- Lower bearing of a swivelling head on a therapy machine. The head is turned by hand through 180°, a few times a day.
- Datum: the flat shoulder at the foot of a plated steel post. The post is 44 mm (h7) in diameter above it.
- The head's steel sleeve starts 2 mm above the shoulder, with a bore of 52 mm (H7) and an outside of 76 mm. The bush stays in the sleeve.
- A stop pin, 6 mm in diameter, rises from the shoulder 33 mm from the axis.
- Loads: about 8 kN sideways and 650 N down, when both arms push at once.
- No regular greasing. 200 needed a year.

The bush carries the head's weight and its tilting load, so it needs a bore and a thrust face in one piece. Phosphor bronze runs against plated steel at hand speed with little grease.

The bearing length is 16 mm: 8 kN over 44 × 16 mm is about 11 MPa. The 2 mm flange fills the gap between shoulder and sleeve and carries the 650 N with about 0.6 MPa. It is 58 mm across, so it ends 1 mm short of the stop pin.

The outside is 52.06 mm, to press into the sleeve. Pressing closes the bore by about 0.05 mm, so it is turned to 44.15 mm and leaves about 0.1 mm on the post. Turning from bar reaches these limits without a tool.

CAD program (build123d, mm):

```python
"""Swivel bush."""

from build123d import *

POST_D = 44
BUSH_D = 52
BUSH_L = 16
BUSH_FLANGE = 58
BUSH_LIP = 2


def steps(start, *rows, edge=0.5, inside=False):
    """Turned outline (radius, z) through rows of (diameter, z at its end), with every outer corner chamfered."""
    sign, points, z = -1 if inside else 1, [], start
    for k, (d, end) in enumerate(rows):
        before = sign * (d - rows[k - 1][0]) / 2 if k else edge * 2
        after = sign * (d - rows[k + 1][0]) / 2 if k < len(rows) - 1 else edge * 2
        first, last = (min(edge, step / 2, (end - z) / 3) for step in (before, after))
        points += [(d / 2 - sign * first, z), (d / 2, z + first)] if first > 0 else [(d / 2, z)]
        points += [(d / 2, end - last), (d / 2 - sign * last, end)] if last > 0 else [(d / 2, end)]
        z = end
    return points


def half_section(outside, inside=None):
    """Sketch on XZ between an outer and an inner turned outline."""
    inside = inside or [(0, outside[0][1]), (0, outside[-1][1])]
    with BuildSketch(Plane.XZ) as section:
        Polygon(*outside, *inside[::-1], align=None)
    return section.sketch


BUSH_PRESS, BUSH_PLAY = 0.06, 0.15
SWIVEL_BUSH = steps(0, (BUSH_FLANGE, BUSH_LIP), (BUSH_D + BUSH_PRESS, BUSH_LIP + BUSH_L)), steps(0, (POST_D + BUSH_PLAY, BUSH_LIP + BUSH_L), inside=True)

with BuildPart() as bush:
    revolve(half_section(*SWIVEL_BUSH), Axis.Z)

result = bush.part
```
